- Fixed to one slat at each joint of a folding rule, it receives the next slat's raised plate, so that the joint locks every half turn.
- Datum: pivot axis, on a 2.2 mm rivet shank.
- The raised plate has a boss, 29 x 7 mm on top, 0.5 high, with 45° walls, and two lugs centred 17.7 mm out: 1.6 mm wide, 3.6 long, 0.38 high, with 45° ramps at their ends. Their square inner sides lie 16.9 mm out.
- A leaf spring in the boss's hollow draws the two plates together, with 45 N at rest and 75 N with the boss lifted out. At rest the lugs' ramps carry the load and the faces stay 0.05 mm apart. Lengthwise play: 0.05 mm each way at most.
- The slat is 15.9 x 3.4 mm, with edges bevelled 14°, a pocket 38.4 x 8.2 x 0.6 mm, and pilots 1.5 mm wide and 0.8 deep, 6.5 mm along and 5.6 across.
- Loads: 1.6 N m about the pivot, 100 N lengthwise.
- 2.2 million a year.

The lugs must seat before anything else touches. So the slots are 3.5 mm long, which stops the 3.6 mm lugs with the faces 0.05 mm apart, and the socket is 0.6 mm deep, 0.1 more than the boss.

Each slot's inner side is a rounded nose, 16.87 mm from the pivot. That leaves the lug 0.03 mm, or 0.02 after plating. The slot widens toward both ends, to give the lug's corners room as they turn in.

The plate is cold-rolled C45, 0.4 mm thick, soft enough to crimp, from a progressive die, and brass-plated. Its 38 mm flanges close over the bevels like a dovetail; the crimping jaws leave small dents. Four eight-sided prongs, 1.6 mm across corners, press into the 1.5 mm pilots. At 100 N they load the wood to 100 / (4 x 1.6 x 0.65) = 24 MPa.

The part in FreeCAD (millimetres):

```python
"""Socket plate."""

import FreeCAD as App
import Part
from FreeCAD import Vector
from math import cos, radians, sin, tan

INCH = 25.4
WIDTH = 5 / 8 * INCH
SHEET, BEND_R = 0.4, 0.6
PLATING = 0.005
PLATE_L, FLANGE_L = 41.2, 38
FLANGE_H, FLANGE_R = 2.5, 2  # the straight part, and its corners
BEND_Y = WIDTH / 2 - SHEET - BEND_R
BEVEL = 14  # the flanges lean in over the wood
DENT_PITCH, DENT_W, DENT_DEPTH = 7.4, 1, 0.1  # left by the crimping jaws
BOSS_L, BOSS_W, LIFT = 29, 7, 0.5  # flat top and height; the boss houses the spring and carries the swing
SOCKET_RELIEF = 0.1  # deeper than the boss
SOCKET_L, SOCKET_W, SOCKET_H = BOSS_L - 2 * SOCKET_RELIEF, BOSS_W - 2 * SOCKET_RELIEF, LIFT + SOCKET_RELIEF
PRONGS = [(x, y) for x in (-6.5, 6.5) for y in (-5.6, 5.6)]  # burst through the plate into the wood
PRONG_BORE, PRONG_H, PRONG_SIDES = 1.2, 0.65, 8  # a faceted point leaves corners that bite
PIVOT_HOLE = 2.3
LUG_X = 17.7
LUG_L = 3.6
LUG_W = 1.6
FACE_GAP = 0.05  # the ramps seat before the faces do, so that the spring takes up wear
LUG_GAP = 0.02 + 2 * PLATING  # at the slot's middle before plating; the spans between the lugs and between the slots are held to +-0.025
SLOT_L, SLOT_TAPER, SLOT_NOSE_R, SLOT_R = LUG_L - 2 * FACE_GAP, 10, 5, 0.2  # it widens toward both ends
SLOT_APEX = LUG_X - LUG_W / 2 - LUG_GAP + SLOT_NOSE_R * (1 / cos(radians(SLOT_TAPER)) - 1)
SLOT_IN, SLOT_OUT = SLOT_APEX - SLOT_L / 2 * tan(radians(SLOT_TAPER)), LUG_X + LUG_W / 2 + SLOT_R
SLOT_CORNERS = [(SLOT_IN, -SLOT_L / 2), (SLOT_OUT, -SLOT_L / 2), (SLOT_OUT, SLOT_L / 2), (SLOT_IN, SLOT_L / 2)]  # punched with SLOT_R

ORIGIN = Vector(0, 0, 0)
X, Y, Z = Vector(1, 0, 0), Vector(0, 1, 0), Vector(0, 0, 1)


def emboss(length, width, height):
    """A flat top with round ends, and walls at 45 degrees."""
    x, r = (length - width) / 2, width / 2
    section = Part.makePolygon([
        Vector(-x, -r - height, 0),
        Vector(-x, r + height, 0),
        Vector(-x, r, height),
        Vector(-x, -r, height),
        Vector(-x, -r - height, 0),
    ])
    middle = Part.Face(section).extrude(Vector(2 * x, 0, 0))
    half_cone = Part.makeCone(r + height, r, height, ORIGIN, Z, 180)
    right = half_cone.rotated(ORIGIN, Z, -90).translated(Vector(x, 0, 0))
    left = right.rotated(ORIGIN, Z, 180)
    return middle.fuse([right, left]).removeSplitter()


def prong_prisms(diameter):
    prisms = []
    for x, y in PRONGS:
        angles = [radians(360 / PRONG_SIDES * i) for i in range(PRONG_SIDES)]
        corners = [Vector(x + diameter / 2 * cos(a), y + diameter / 2 * sin(a), 0) for a in angles]
        outline = Part.makePolygon(corners + corners[:1])
        prisms.append(Part.Face(outline).extrude(Vector(0, 0, SHEET + PRONG_H)))
    return prisms


def channel(lean):
    """Flanges, web and prongs of both plates. z = 0 faces the other plate; the wood lies on z = SHEET."""

    def on_bend(radius, angle):
        return Vector(
            -FLANGE_L / 2,
            BEND_Y + radius * cos(radians(angle)),
            SHEET + BEND_R + radius * sin(radians(angle)),
        )

    middle = (lean - 90) / 2
    bottom = Vector(-FLANGE_L / 2, BEND_Y, 0)
    top = Vector(-FLANGE_L / 2, BEND_Y, SHEET)
    outer, inner = on_bend(BEND_R + SHEET, lean), on_bend(BEND_R, lean)
    rise = Vector(0, -FLANGE_H * sin(radians(lean)), FLANGE_H * cos(radians(lean)))
    profile = Part.Wire([
        Part.Arc(bottom, on_bend(BEND_R + SHEET, middle), outer).toShape(),
        Part.LineSegment(outer, outer + rise).toShape(),
        Part.LineSegment(outer + rise, inner + rise).toShape(),
        Part.LineSegment(inner + rise, inner).toShape(),
        Part.Arc(inner, on_bend(BEND_R, middle), top).toShape(),
        Part.LineSegment(top, bottom).toShape(),
    ])
    flange = Part.Face(profile).extrude(Vector(FLANGE_L, 0, 0))
    tip = max(flange.Faces, key=lambda face: face.CenterOfMass.z)
    flange = flange.makeFillet(FLANGE_R, [edge for edge in tip.Edges if edge.Length < FLANGE_L / 2])
    if lean == BEVEL:
        dents = []
        for x in (-DENT_PITCH / 2, DENT_PITCH / 2):
            corner = Vector(
                x - DENT_W / 2,
                BEND_Y + BEND_R + SHEET - DENT_DEPTH,
                SHEET + BEND_R + FLANGE_H / 2 - DENT_W / 2,
            )
            dent = Part.makeBox(DENT_W, DENT_DEPTH, DENT_W, corner)
            dents.append(dent.rotated(Vector(0, BEND_Y, SHEET + BEND_R), X, lean))
        flange = flange.cut(dents)
    a = Vector(-FLANGE_L / 2, -BEND_Y, 0)
    b = Vector(FLANGE_L / 2, -BEND_Y, 0)
    c = Vector(FLANGE_L / 2, BEND_Y, 0)
    d = Vector(-FLANGE_L / 2, BEND_Y, 0)
    outline = Part.Wire([
        Part.LineSegment(a, b).toShape(),
        Part.Arc(b, Vector(PLATE_L / 2, 0, 0), c).toShape(),
        Part.LineSegment(c, d).toShape(),
        Part.Arc(d, Vector(-PLATE_L / 2, 0, 0), a).toShape(),
    ])
    web = Part.Face(outline).extrude(Vector(0, 0, SHEET))
    prongs = prong_prisms(PRONG_BORE + SHEET)
    bores = prong_prisms(PRONG_BORE)
    return web.fuse([flange, flange.mirror(ORIGIN, Y)] + prongs).cut(bores)


socket = emboss(SOCKET_L, SOCKET_W, SOCKET_H)
pivot_hole = Part.makeCylinder(PIVOT_HOLE / 2, SHEET + SOCKET_H)
nose_x = SLOT_APEX - SLOT_NOSE_R / cos(radians(SLOT_TAPER))
nose = [
    Vector(nose_x + SLOT_NOSE_R * cos(radians(angle)), SLOT_NOSE_R * sin(radians(angle)), 0)
    for angle in (SLOT_TAPER, 0, -SLOT_TAPER)
]
slot_sides = Part.makePolygon([nose[2]] + [Vector(x, y, 0) for x, y in SLOT_CORNERS] + [nose[0]])
slot_outline = Part.Wire(slot_sides.Edges + [Part.Arc(*nose).toShape()])
slot = Part.Face(slot_outline).extrude(Vector(0, 0, SHEET))

result = (
    channel(BEVEL)
    .fuse(socket.translated(Vector(0, 0, SHEET)))
    .cut([socket, pivot_hole, slot, slot.mirror(ORIGIN, X)])
    .removeSplitter()
)
Part.show(result)
```
